Design the axial fan of a handheld blower: 0.17 m³/s against about 3.5 kPa, at 24,000 rpm and 0.3 Nm. Distances run downstream from the duct's intake face, in mm. Seen from the intake, the fan turns anticlockwise.

The duct's bore narrows from 87.6 at 14 to 87.2 at 31. Keep at least 0.5 of radial gap. A fixed plate stands at 34. Motor cooling air comes through it inside radius 19 and must escape outward past the fan's hub, into a 46 mm hub line.

The fan sits on a metal bush, 10 across, from 12 to 26, with a groove 9 across and 2 wide at its middle. Both end faces are clamped, so they must stay bare. An M5 nut on a 10 mm washer tightens from the intake side; a soft plug, 15.4 across and 5.5 deep, then closes its pocket.

The rotor must balance to G6.3. Grit and damp leaves pass. 100,000 a year.

At 24,000 rpm the tips run at 108 m/s, so strength for weight comes first. PA6-GF30 is moulded straight round the bush, whose groove locks it endways. The plastic stops 0.5 mm short of both clamped faces.

The fan is 86 mm across, which leaves 0.6 to 0.8 mm to the duct. The blades lean from about 34° at the hub to 56° at the tip, because the tip moves nearly twice as fast. There are eleven. Seen along the axis they leave about 2 mm between neighbours at the hub, so a mould that opens along the axis can make them without slides. Thirteen would close that gap.

A plain blade loads its root with 5.7 MPa, and the outward widening raises that to about 7 MPa.

The hub is hollow with a wall of about 2 mm and ends at 32.5 mm, so cooling air leaves through a 1.5 mm gap. A small ring on its nose takes three even gates, and is trimmed afterwards to balance the rotor.

The model, in CadQuery:

```python
"""Fan."""

import cadquery as cq

FAN_R = 43
FAN_L = 32.5
HUB_R = 23
BLADES = 11
FAN_BLADE = [(21.5, 14.5, 31, 5.2, 2), (44, 16, 30, 10.8, 1.5)]  # radius, leading edge, trailing edge, half the width seen along the axis, edge thickness along the axis
CAMBER, BLADE_FOOT = 0.35, (0.8, 0.3)
PLATE_X = 34
SHAFT = 7
SHAFT_FLATS = 5.5
NUT_SEAT = 12
COLLAR_X = 26
POCKET_R = 7.5
BUSH, BUSH_L, BUSH_GROOVE, BUSH_CHAMFER = 10, COLLAR_X - NUT_SEAT, (9, 2), 0.3
FAN_HUB = [(0.5, POCKET_R + 0.1), (0.5, POCKET_R + 2.5), (7, HUB_R - 0.6, 10), (FAN_L, HUB_R), (FAN_L, HUB_R - 2), (8.3, HUB_R - 2.6, 8), (3.5, POCKET_R + 3.6),
           (3.5, POCKET_R + 2), (NUT_SEAT + 3, POCKET_R + 1.85), (NUT_SEAT + 3, 7.15), (COLLAR_X - 0.5, 7), (COLLAR_X - 0.5, 4), (NUT_SEAT + 0.5, 4), (NUT_SEAT + 0.5, POCKET_R - 0.05)]
BALANCE_RING = [(0.5, 14.5), (0.5, 16.5), (4.5, 16.7), (4, 14.3)]  # trimmed until the rotor runs true to G6.3


def outline(points):
    corners = [p[:2] for p in points]
    sketch = cq.Sketch().polygon(corners + corners[:1])
    for x, z, radius in (p for p in points if len(p) > 2):
        sketch = sketch.vertices(cq.selectors.NearestToPointSelector((x, z, 0))).fillet(radius).reset()
    return sketch


def turned(points):
    return cq.Workplane("XZ").placeSketch(outline(points)).revolve(360, (0, 0, 0), (1, 0, 0))


def behind_blade(side, wider):
    """All that lies downstream of a blade's upstream face (side -1), middle (0) or downstream face (1). It grows wider toward its end."""
    sections = []
    for r, nose, tail, half, edge in FAN_BLADE:
        a, b, c = ((nose + t * (tail - nose) + side * thick, y) for t, y, thick in ((0, half, edge / 2), (CAMBER, 0, edge), (1, -half, edge / 2)))
        section = (
            cq.Workplane("XY", origin=(0, 0, r))
            .bezier([a, b, c])
            .lineTo(PLATE_X, -half - wider)
            .lineTo(PLATE_X, half + wider)
            .close()
        )
        sections.append(section.val())
    return cq.Workplane(obj=cq.Solid.makeLoft(sections))


def make_bush():
    """Knurled, and moulded into the fan. It takes the shaft's flats and the nut's clamp."""
    seat = cq.Workplane("YZ", origin=(NUT_SEAT, 0, 0))
    groove = (
        cq.Workplane("YZ", origin=(NUT_SEAT + (BUSH_L - BUSH_GROOVE[1]) / 2, 0, 0))
        .circle(BUSH)
        .circle(BUSH_GROOVE[0] / 2)
        .extrude(BUSH_GROOVE[1])
    )
    flats = cq.Workplane("YZ", origin=(NUT_SEAT, 0, 0)).rect(SHAFT + 1, SHAFT_FLATS).extrude(BUSH_L)
    double_d = cq.Workplane("YZ", origin=(NUT_SEAT, 0, 0)).circle(SHAFT / 2).extrude(BUSH_L).intersect(flats)
    return seat.circle(BUSH / 2).extrude(BUSH_L).edges("%CIRCLE").chamfer(BUSH_CHAMFER).cut(groove).cut(double_d)


# leaves a foot under the blade, which gives the hub its draft there
foot = (
    cq.Workplane("XY")
    .polyline([(0, 0), (PLATE_X, 0), (PLATE_X, HUB_R + 0.1), (0, HUB_R + BLADE_FOOT[0])])
    .close()
    .revolve(360, (0, 0, 0), (1, 0, 0))
)
blade = (
    behind_blade(-1, BLADE_FOOT[1])
    .cut(behind_blade(1, 2).cut(foot))
    .intersect(cq.Workplane("YZ").circle(FAN_R).extrude(FAN_L))
)

fan = blade
for k in range(1, BLADES):
    fan = fan.union(blade.rotate((0, 0, 0), (1, 0, 0), 360 * k / BLADES))

result = fan.union(turned(FAN_HUB)).union(turned(BALANCE_RING)).cut(make_bush())
```
